Each jaw of an air gripper swings on one of these pins, up to 91.5° a stroke, under a side load of up to 540 N. Measured up from the underside of the body's floor at the pin: the floor is 3.5 mm thick with an 8 mm H7 hole, and below it lies a recess 11 mm across and 1.5 mm deep; then come 12 mm of room with a hardened jaw 11.92 mm thick, bored 8 mm; then the cover, with an 8.03 mm socket 2 mm deep and a 4.5 mm hole for an M4 × 8 screw through the remaining 3 mm. The pin must hold floor and cover at their distance so that the jaw is never clamped. Grease has to reach the jaw's bore from above with the screw out. We need 600 a year.

A hard jaw turning on the pin calls for a hard journal, and a press fit and a thread call for a tough core. I turn the pin from 16MnCr5, case harden the journal and grind it. The seat is 8.03 mm for the press fit, and the journal above it 7.97 mm, so it runs freely in the jaw and slips into the socket.

A 10 × 1.4 mm head stops the pin against the floor and stays inside the recess. From head to end face it measures 17.5 mm, the sum of floor, room and socket. The cover therefore rests on the pin, and the jaw keeps its 0.08 mm of play. The M4 thread is 7 mm deep and the drilling 10 mm, so that it meets a 1.5 mm cross hole at mid-jaw for the grease. At that hole, 540 × 14.75 / 4 = 1,990 N mm bends the pin at about 59 MPa.

The model, in FreeCAD:

```python
"""Pivot pin. Pressed through the floor up to its head; its whole end face carries the cover. With its screw out, it leads grease to the jaw."""

from math import radians, tan
import FreeCAD as App
import Part
from FreeCAD import Vector

M4 = 4
M4_CORE = 3.3
PLAY = 0.03  # running and slip fits
PIVOT_GRIP = 0.03
LEAD, DEBURR = 0.3, 0.15  # lead-in chamfers; broken mouths where a face must stay wide
PLATE_T, GAP = 5, 12  # floor and cover, and the room between them
PIVOT_D, PIVOT_SOCKET_T = 8, 2
PIVOT_HEAD_D = 10
PIVOT_HEAD_T = 1.4
PIVOT_BORE_T = 1.5
PIVOT_TAP_L, PIVOT_DRILL_L, PIVOT_FEED_D = 7, 10, 1.5


def blind_hole(d, depth, core_d, core_depth, point_angle):
    """A reamed or tapped hole from z = 0 down, with its lead-in, core hole and drill point, as a cutter."""
    r, core = d / 2, core_d / 2
    tip = core_depth + core / tan(radians(point_angle / 2))
    points = [(0, 0), (r + DEBURR, 0), (r, -DEBURR), (r, -depth), (core, -depth), (core, -core_depth), (0, -tip), (0, 0)]
    profile = Part.Face(Part.makePolygon([Vector(x, 0, z) for x, z in points]))
    return profile.revolve(Vector(0, 0, 0), Vector(0, 0, 1), 360)


PIVOT_SEAT_L = PLATE_T - PIVOT_BORE_T
PIVOT_L = PIVOT_SEAT_L + GAP + PIVOT_SOCKET_T
PIVOT_FEED_Z = PIVOT_SEAT_L + GAP / 2

head = Part.makeCylinder(PIVOT_HEAD_D / 2, PIVOT_HEAD_T, Vector(0, 0, -PIVOT_HEAD_T))
seat = Part.makeCylinder((PIVOT_D + PIVOT_GRIP) / 2, PIVOT_SEAT_L - LEAD)
shank = Part.makeCylinder((PIVOT_D - PLAY) / 2, PIVOT_L)
pin = head.multiFuse([seat, shank]).removeSplitter()

rims = [
    e for e in pin.Edges
    if isinstance(e.Curve, Part.Circle)
    and (abs(e.CenterOfMass.z + PIVOT_HEAD_T) < 1e-4 or abs(e.CenterOfMass.z - PIVOT_L) < 1e-4)
]
pin = pin.makeChamfer(LEAD, rims)

pin = pin.cut(blind_hole(M4, PIVOT_TAP_L, M4_CORE, PIVOT_DRILL_L, 118).translated(Vector(0, 0, PIVOT_L)))
feed = Part.makeCylinder(PIVOT_FEED_D / 2, PIVOT_HEAD_D, Vector(-PIVOT_HEAD_D / 2, 0, PIVOT_FEED_Z), Vector(1, 0, 0))
pin = pin.cut(feed)

result = pin
Part.show(result)
```
